Second gear in a toy car's gearbox. It takes the drive from an upright motor and passes it to a lengthwise train. Datum: its own axis, with z = 0 on the rear wall, forwards positive.

- It idles on a 1.5 mm steel shaft, between the wall and a shaft collar at z = 6.25. The wall is flat out to radius 2 and recessed 0.25 beyond.
- Motor pinion: 8 teeth, module 0.5, shift +0.5, 5.2 mm over the tips, 3.3 at the roots. Its axis crosses this one at right angles at z = 3.9, and its teeth cover radii 6.2 to 9.8.
- This gear turns at a quarter of the motor's speed, which is about 12,000 rpm.
- It drives a 32-tooth wheel, module 0.5, shift −0.65, at z = 3.5 to 5.3 on a parallel axis 10 mm away, again at 4 to 1. That wheel's 1.5 mm shaft runs on past this gear to the wall.
- Motor stall: 0.12 mN m. No lubrication. 100,000 a year.

Two 4-to-1 steps with 8-tooth pinions call for 32 face teeth for the motor and 8 spur teeth for the wheel. One moulding carries both, so no joint has to pass torque. Acetal runs dry on steel.

The face teeth roll at 32 × 0.5 / 2 = 8 mm, so they span radii 7.8 to 8.55. The rim ends at 8.6 and clears the neighbouring shaft, whose near side is at 9.25, by 0.65 mm. The teeth stand on a face 2.75 mm behind the pinion's axis: its 2.6 tip radius plus 0.15.

The spur teeth are shifted +0.65, which matches the wheel's −0.65 on 10 mm centres and avoids undercutting so small a pinion. They run the full length to the front face.

The bore is 1.6 mm, for 0.1 of play. Only a small hub, 0.15 proud of the disc, touches the wall, so friction acts at a short radius. Float is 0.15 mm at each end.

The part in FreeCAD (millimetres):

```python
"""Yellow gear. Here z = 0 is the face that the face teeth stand on, 1.15 in front of the rear wall."""

import FreeCAD as App
import Part
from FreeCAD import Vector
from math import acos, cos, degrees, pi, radians, sin, tan

WALL = 1.2
CLOSE_PLAY = 0.1  # the bore over its shaft, kept small to hold the spur gears' centres
FLOAT = 0.15  # end float of a turning piece
LEAD_IN = 0.3
MODULE = 0.5
PRESSURE = radians(20)
MOTOR_PINION = (8, 0.5, 2.6, 1.65)
PINION = (8, 0.65, 2.7, 1.6)
YELLOW_CROWN = (32, 7.8, 8.55)  # teeth, inner and outer radius; its rim clears the plain shaft by 0.65
THINNING = 0.12  # of each tooth, in modules
TIP_ROOM = 0.15
YELLOW_DISC = 0.85
THIN_SHAFT = 1.5
SPLIT_Y = -1.5
REAR_DEPTH = 5.1
BACK_Y = SPLIT_Y + REAR_DEPTH
YELLOW_Y = -3.7


def polar(r, angle):
    return Vector(r * cos(radians(angle)), r * sin(radians(angle)), 0)


def polygon(points):
    """A closed wire through the points."""
    return Part.makePolygon(points + points[:1])


def turned(z, profile):
    """Revolves (radius, height) corners about the z axis, with heights from z."""
    section = Part.Face(polygon([Vector(r, 0, z + h) for r, h in profile]))
    return section.revolve(Vector(0, 0, 0), Vector(0, 0, 1), 360)


def socket(z, d, depth):
    return turned(z, [(0, 0), (d / 2 + LEAD_IN * 0.7, 0), (d / 2, LEAD_IN), (d / 2, depth), (0, depth)])


def half_tooth(gear, r, module):
    """Half the angle that an involute tooth spans at radius r."""
    teeth, shift = gear[:2]
    base = module * teeth / 2 * cos(PRESSURE)
    roll = acos(base / max(r, base))
    return (pi / 2 + 2 * shift * tan(PRESSURE) - THINNING) / teeth + tan(PRESSURE) - PRESSURE - tan(roll) + roll


def toothed(gear, module=MODULE):
    """A spur gear's outline, with a tooth on the x axis."""
    teeth, _, tip, root = gear
    foot = max(root, module * teeth / 2 * cos(PRESSURE))
    flank = [(r, degrees(half_tooth(gear, r, module))) for r in (foot, 0.6 * foot + 0.4 * tip, tip)]
    edges, step, wide = [], 360 / teeth, flank[0][1]
    for angle in (k * step for k in range(teeth)):
        rise = [polar(r, angle - half) for r, half in flank]
        fall = [polar(r, angle + half) for r, half in reversed(flank)]
        start, end = polar(root, angle - wide), polar(root, angle + wide)
        if foot > root:
            edges.append(Part.LineSegment(start, rise[0]).toShape())
        edges.append(Part.Arc(*rise).toShape())
        edges.append(Part.LineSegment(rise[-1], fall[0]).toShape())
        edges.append(Part.Arc(*fall).toShape())
        if foot > root:
            edges.append(Part.LineSegment(fall[-1], end).toShape())
        edges.append(Part.LineSegment(end, polar(root, angle + step - wide)).toShape())
    return Part.Face(Part.Wire(edges))


def crown_root(pinion):
    """From a pinion's axis to the face on which the crown's teeth stand."""
    return pinion[2] + TIP_ROOM


def crown_teeth(crown, pinion):
    """Face teeth on z = 0, with a gap on the x and y axes; their flanks flatten outward to roll with the pinion."""
    teeth, inner, outer = crown
    root, high = crown_root(pinion), pinion[2] - pinion[3]
    ends = []
    for r in (inner, outer):
        rolling = r * pinion[0] / teeth
        lean = tan(acos(MODULE * pinion[0] / 2 * cos(PRESSURE) / rolling))
        half = rolling * (pi / pinion[0] - half_tooth(pinion, rolling, MODULE)) - THINNING * MODULE
        foot, top = min(half + (root - rolling) * lean, pi * r / teeth - 0.16), half - (rolling - root + high) * lean
        ends.append(polygon([Vector(r, -foot, 0), Vector(r, foot, 0), Vector(r, top, high), Vector(r, -top, high)]))
    tooth = Part.makeLoft(ends, True, True)
    return [tooth.rotated(Vector(0, 0, 0), Vector(0, 0, 1), (k + 0.5) * 360 / teeth) for k in range(teeth)]


YELLOW_FACE = SPLIT_Y + crown_root(MOTOR_PINION) - YELLOW_Y
YELLOW_BACK = BACK_Y - WALL - FLOAT - YELLOW_Y - YELLOW_FACE
YELLOW_R = YELLOW_CROWN[2] + 0.05

gear = turned(0, [(0, 0), (YELLOW_R, 0), (YELLOW_R, -YELLOW_DISC), (2.2, -YELLOW_DISC), (2, -YELLOW_BACK), (0, -YELLOW_BACK)])
spur = toothed(PINION).extrude(Vector(0, 0, YELLOW_FACE))
gear = gear.multiFuse(crown_teeth(YELLOW_CROWN, MOTOR_PINION) + [spur])
gear = gear.cut(socket(-YELLOW_BACK, THIN_SHAFT + CLOSE_PLAY, YELLOW_BACK + YELLOW_FACE))

result = gear.removeSplitter()
Part.show(result)
```
